On a gear-cutting head, oil must get from a distributor on the side of the gear case to the lowest gears. Eight lines a year.

Datum: the spindle's axis at the outer face of the case's cover. Sizes run forward, up and outward from there.
- The distributor's socket for 6.35 tube is 10 deep and faces backward. A cutting ring holds and seals the tube there. Its floor lies 202 forward, 500 up, 12 out.
- The oil enters by a reamed 6.35 hole, square through the 31.5 thick cover, at 50 forward and 108 up. The line must sit 15 deep in it.
- In the way are a boss of 146 diameter, 24 high, centred 40 forward and 411 up, and the spindle's cap, 190 in diameter.
- A second 6.35 line drops at 130 forward, from 520 to 125 up, then runs backward.
- Stay within 45 of the cover, because the head goes down into a ring's bore.
- Flow is 1 L/min at up to 40 bar, among coolant and chips.

The line has to join two fixed ports round a boss and a second line, and hold 40 bar. I bend it from 6.35 × 1 steel hydraulic tube and zinc plate it against the coolant. The pressure stresses it by only 4 MPa × 6.35 / (2 × 1) = 13 MPa. At 1 L/min the oil moves at 16,700 mm³/s / 14.9 mm² = 1.1 m/s through the 4.35 bore.

Three right-angle bends do it. From the distributor the tube runs back to 148 forward, drops to 108 up, runs back to 50 and turns into the cover. The drop at 148 clears the boss by 31 and the second line by 11.6. Until it turns in, the run lies 12 off the cover, level with the distributor's socket.

The last leg sets the bend radius. It is 27 long and 15 of that sits in the cover, so 12 is left for the bend; I use 11. That is only 1.7 diameters and stretches the tube's outside by 3.175 / 11 = 29%, so the tube must be bought annealed and drawn round a grooved former of 11; a common hand bender's radius is 14.

As drawn, the end in the cover is as thick as its reamed hole, and 0.008 of zinc a side makes it 0.016 too thick. Before plating, its last 15 must be polished down to 6.30. It goes in with sealant, against the coolant.

The model, in CadQuery:

```python
"""Gear oil line.

The origin is on the spindle's axis, 160 inside the cover's outer face; x runs inward, y forward, z up.
"""

import cadquery as cq

CASE_HALF = 160
CASE_FRONT = 190
SPINE_FRONT = 230
OIL_LINE_D = 6.35


def pipe(points, d, wall, radius):
    """A bent tube through points."""
    path = cq.Wire.makePolygon([cq.Vector(*p) for p in points]).fillet(radius)
    start = cq.Plane(origin=points[0], normal=cq.Vector(*points[1]) - cq.Vector(*points[0]))
    return cq.Workplane(start).circle(d / 2).circle(d / 2 - wall).sweep(path)


OIL_LINES = [(520, 130, 125, -20), (500, 148, 108, 50)]  # leaves at this height, drops here, runs back at this height, enters here


def oil_run(high, drop, low, end):
    x = -CASE_HALF - 12
    return [(x, (CASE_FRONT + SPINE_FRONT) / 2 - 8, high), (x, drop, high), (x, drop, low), (x, end, low), (15 - CASE_HALF, end, low)], OIL_LINE_D, 1, 11


result = pipe(*oil_run(*OIL_LINES[1]))
```
